I need a cross rail for the rear of a switchgear cabinet. It carries earth and neutral bars and gives the fitter something to tie cables to.

Take x from the cabinet's middle, y back from the face that the bars bolt to, z from the rail's mid-height. The two side walls are 557 apart inside. Each has two 3.7 pilot holes for 4.8 thread-forming screws at y = 14, z = ±12.5. At the two upper positions M8 bolts pass at x = -175 and -120; at the lowest they pass at x = ±175, and there the rail is turned over about x. One piece should serve all three. Cables come down between x = -80 and 150.

A fitter hauling on a tied cable pulls 200 N square to the face. Indoors, dry. 1,500 a year.

The rail spans 557 and its worst load is a 200 N pull square to its face, so it needs depth in that direction. I fold 2 mm galvanised sheet into a shallow tray, 50 high and 25 deep. With a cable slot near midspan the stress is 200 x 557 / 4 / 594 = 47 MPa, low for this steel.

The end flanges lie on the side walls and take two 5.5 clearance holes each, so no separate brackets are needed. The three 9 mm holes at x = -175, -120 and 175 cover both bolt patterns. All holes are symmetrical about mid-height, so the rail can be turned over for the lowest position.

Ten upright slots, 20 x 6 at 25 pitch, run from x = -77.5 to 147.5 for cable ties. The corners stay open: the four flanges fold up without welding, and the zinc needs no further finish.

The part in build123d (millimetres):

```python
"""Cable rail."""

import math
from build123d import *

WIDTH = 600
FRAME_T, SHEET = 2, 1.5
MODULE = 25  # pitch of the screw holes in each end flange, and of the slots
POST_W = 20
POST_X = WIDTH / 2 - POST_W  # outer face of the side walls
WALL_X = POST_X - SHEET  # inner face of the side walls
POST_ROWS = (14, 36)  # the first is the y of the end flanges' screw holes, from the rail's face; the second is not used here
RAIL_H = 50
RAIL_FLANGE = 25
FRAME_CLEAR = 5.5
NEUTRAL_X = -175
EARTH_X = -120
CUT = Mode.SUBTRACT


def at_x(x):
    """Sketch plane with the coordinates y, z; it faces +x."""
    return Plane.YZ.offset(x)


def at_y(y):
    """Sketch plane with the coordinates x, z; it faces -y."""
    return Plane.XZ.offset(-y)


def at_z(z):
    return Plane.XY.offset(z)


def spaced(number, pitch, middle=0):
    return [middle + (k - (number - 1) / 2) * pitch for k in range(number)]


def grid(us, vs):
    return [(u, v) for u in us for v in vs]


def outline(points, radii=()):
    """A polygon; radii lists (corner, radius)."""
    with BuildSketch() as sketch:
        Polygon(*points, align=None)
        for corner, radius in radii:
            fillet(sketch.vertices().sort_by_distance((*corner, 0))[0], radius)
    return sketch.sketch


def strip(line, t, r=None):
    """Section of sheet t thick along a centre line, bent to the inner radius r (one thickness if left out)."""
    r, line = r or t, [Vector(p) for p in line]
    ways = [(b - a).normalized() for a, b in zip(line, line[1:])]
    left, right, radii = [], [], []
    for point, a, b in zip(line, ways[:1] + ways, ways + ways[-1:]):
        mitre = Vector(-a.Y - b.Y, a.X + b.X) * (t / 2 / (1 + a.dot(b)))
        left.append(tuple(point + mitre)[:2])
        right.append(tuple(point - mitre)[:2])
        if abs(turn := a.cross(b).Z) > 1e-6:
            radii += [(left[-1], r + t * (turn < 0)), (right[-1], r + t * (turn > 0))]
    return outline(right + left[::-1], radii)


def rounds(points, d):
    with BuildSketch() as sketch:
        with Locations(*points):
            Circle(d / 2)
    return sketch.sketch


def oblongs(points, w, h, r=0, angle=0):
    with BuildSketch() as sketch:
        with Locations(*points):
            if r:
                RectangleRounded(w, h, r, rotation=angle)
            else:
                Rectangle(w, h, rotation=angle)
    return sketch.sketch


def slots(points, length, width, angle=0):
    with BuildSketch() as sketch:
        with Locations(*points):
            SlotOverall(length, width, rotation=angle)
    return sketch.sketch


def prism(sketch, plane, start, end, mode=Mode.ADD, draft=0):
    """Extrudes a sketch from one coordinate to another along x, y or z; with draft it narrows on the way."""
    way = plane(end).origin - plane(start).origin
    faces = [plane(start) * face for face in sketch.faces()]
    faces = [face if face.normal_at().dot(way) > 0 else -face for face in faces]
    extrude(faces, amount=way.length, taper=draft, mode=mode)


def channel(a, b, face, edge, t):
    """Centre line of a channel from a to b outside; its web's outer face and its flanges' edge lie on the second axis."""
    web = face + math.copysign(t / 2, edge - face)
    return [(a + t / 2, edge), (a + t / 2, web), (b - t / 2, web), (b - t / 2, edge)]


def swapped(points):
    return [(v, u) for u, v in points]


def pan(x0, x1, z0, z1, face, edge, t, closed=False, r=None):
    """An upright sheet with its outer face at y = face and four flanges to y = edge; closed corners leave a seam of 0.2."""
    bend = (r or t) + t
    prism(strip(channel(x0, x1, face, edge, t), t, r), at_z, z0 + bend, z1 - bend)
    prism(strip(swapped(channel(z0, z1, face, edge, t)), t, r), at_x, x0 + bend, x1 - bend)
    if closed:
        root, x, z = face + math.copysign(bend + t, edge - face), (x0 + x1) / 2, (z0 + z1) / 2
        prism(oblongs([(x0 + t / 2, z), (x1 - t / 2, z)], t, z1 - z0), at_y, root, edge)
        prism(oblongs([(x, z0 + t / 2), (x, z1 - t / 2)], x1 - x0 - 2 * t - 0.4, t), at_y, root, edge)


with BuildPart() as rail:
    pan(-WALL_X, WALL_X, -RAIL_H / 2, RAIL_H / 2, 0, RAIL_FLANGE, FRAME_T)
    prism(rounds(grid([POST_ROWS[0]], spaced(2, MODULE)), FRAME_CLEAR), at_x, -WALL_X, WALL_X, CUT)
    prism(rounds(grid((NEUTRAL_X, EARTH_X, -NEUTRAL_X), [0]), 9), at_y, 0, FRAME_T, CUT)
    prism(slots(grid(spaced(10, MODULE, 35), [0]), 20, 6, 90), at_y, 0, FRAME_T, CUT)  # for cable ties

result = rail.part
```
